As a boom slides along a painting cradle, it drags the moving end of a cable chain that lies below and beside it. The part between them bolts to the boom's vertical side, a 5 mm aluminium wall 60 mm high. From the wall's lower edge, the top of the chain's end bracket lies 28 mm down, with its centreline 57 mm out from the wall and two M4 holes 36 mm apart across the 60 mm wide chain. A shelf on the same wall begins 205 mm to one side. The chain drags with up to 50 N along the boom, both ways, outdoors. One per machine, 60 a year.

The chain end sits below the boom and out to the side, which a single angle bridges. It is sawn 50 mm long from a 90 x 60 x 5 mm extrusion in 6063-T6. The 60 mm leg starts at the chain's level and laps the boom's wall by 32 mm. The 90 mm leg reaches 3 mm past the chain's outer edge and is tapped M4 for its bracket.

Two M4 screws, 26 mm apart, hold it to the wall, 20 mm above the lower edge. The 50 N drag acts 57 mm out and 48 mm below them, so a screw takes about 110 N of pull and, with its half of the drag itself, 96 N of shear. M4 in a 5 mm wall takes that with a wide margin.

It is drilled in a jig, tumbled and anodised.

The part in build123d (millimetres):

```python
"""Tow angle.

X runs along the boom and Y out from its wall. Z 0 is the top of the chain's end bracket, 28 below the wall's lower edge.
DECK and TOW_SCREW_Z are heights on the machine, where that edge lies at 1185.
"""

from build123d import *

UP = (0, 0, 1)
RIGHT = (1, 0, 0)
BACK = (0, 1, 0)
FRONT = (0, -1, 0)
CLEARANCE = {3: 3.4, 4: 4.5, 5: 5.5, 6: 6.6, 8: 9, 10: 11, 12: 13.5, 16: 17.5, 20: 20.5, 22: 22.5}
DECK = 905
BOOM_Y = 472
BOOM_WIDTH = 80
CHAIN_RADIUS = 100
CHAIN_HEIGHT = 44
CHAIN_FOOT = 1.5
CHAIN_REACH = CHAIN_RADIUS + CHAIN_HEIGHT / 2 + CHAIN_FOOT
TRAY_SECTION = {"type": "channel", "w": 76, "h": 25, "wall": 5}
TRAY_Y = 375
LOWER_BEND = (-280, TRAY_Y, DECK + TRAY_SECTION["wall"] + CHAIN_REACH)
TOW_SECTION, TOW_LENGTH, TOW_SCREW_Z = {"type": "angle", "w": 90, "h": 60, "wall": 5}, 50, 1205
CHAIN_HOLES = (-18, 18)


def at(x=0, y=0, z=0, to=UP, along=None):
    """A place whose Z points `to` and whose X points `along`."""
    return Location(Plane((x, y, z), x_dir=along or (BACK if abs(to[0]) > 0.99 else RIGHT), z_dir=to))


def on(points, z=0, to=UP):
    """Places for a pattern of holes or screws on the plane at z."""
    return [at(x, y, z, to) for x, y in points]


CUT = Mode.SUBTRACT


def turned(profile, places=(Location(),), mode=Mode.ADD):
    """Revolves a closed (radius, z) profile about the Z of each place."""
    solid = Solid.revolve(Face(Wire.make_polygon([(r, 0, z) for r, z in profile])), 360, Axis.Z)
    add([place * solid for place in places], mode=mode)


def holes(diameter, places, depth):
    turned([(0, 0), (diameter / 2, 0), (diameter / 2, -depth), (0, -depth)], places, CUT)


def stock(section, length):
    """A sawn length along X about the origin; the section's w lies along Y and its h along Z."""
    kind, w, h, wall = section["type"], section.get("w"), section.get("h"), section.get("wall")
    with BuildSketch(Plane.YZ.offset(-length / 2)) as face:
        if kind == "box":
            RectangleRounded(w, h, section["r"])
            RectangleRounded(w - 2 * wall, h - 2 * wall, section["r"] - wall, mode=CUT)
        elif kind == "rect":
            Rectangle(w, h)
        elif kind == "channel":
            Rectangle(w, h, align=(Align.CENTER, Align.MIN))
            with Locations((0, wall)):
                Rectangle(w - 2 * wall, h, align=(Align.CENTER, Align.MIN), mode=CUT)
        elif kind == "angle":
            Polygon((0, 0), (w, 0), (w, wall), (wall, wall), (wall, h), (0, h), align=None)
        elif kind == "polygon":
            Polygon(*section["outline"], align=None)
            for hole in section["holes"]:
                Polygon(*hole, align=None, mode=CUT)
        else:
            Circle(section["d"] / 2)
            if wall:
                Circle(section["d"] / 2 - wall, mode=CUT)
    extrude(face.sketch, amount=length, dir=RIGHT)


TOW_HOLES = (-13, 13)
BOOM_FRONT = BOOM_Y - BOOM_WIDTH / 2
TOW_Z = LOWER_BEND[2] + CHAIN_REACH

wall = TOW_SECTION["wall"]
with BuildPart() as piece:
    stock(TOW_SECTION, TOW_LENGTH)
    holes(CLEARANCE[4], [at(x, 0, TOW_SCREW_Z - TOW_Z, FRONT) for x in TOW_HOLES], wall)
    holes(4, on([(0, BOOM_FRONT - TRAY_Y + y) for y in CHAIN_HOLES], wall), wall)

result = piece.part
```
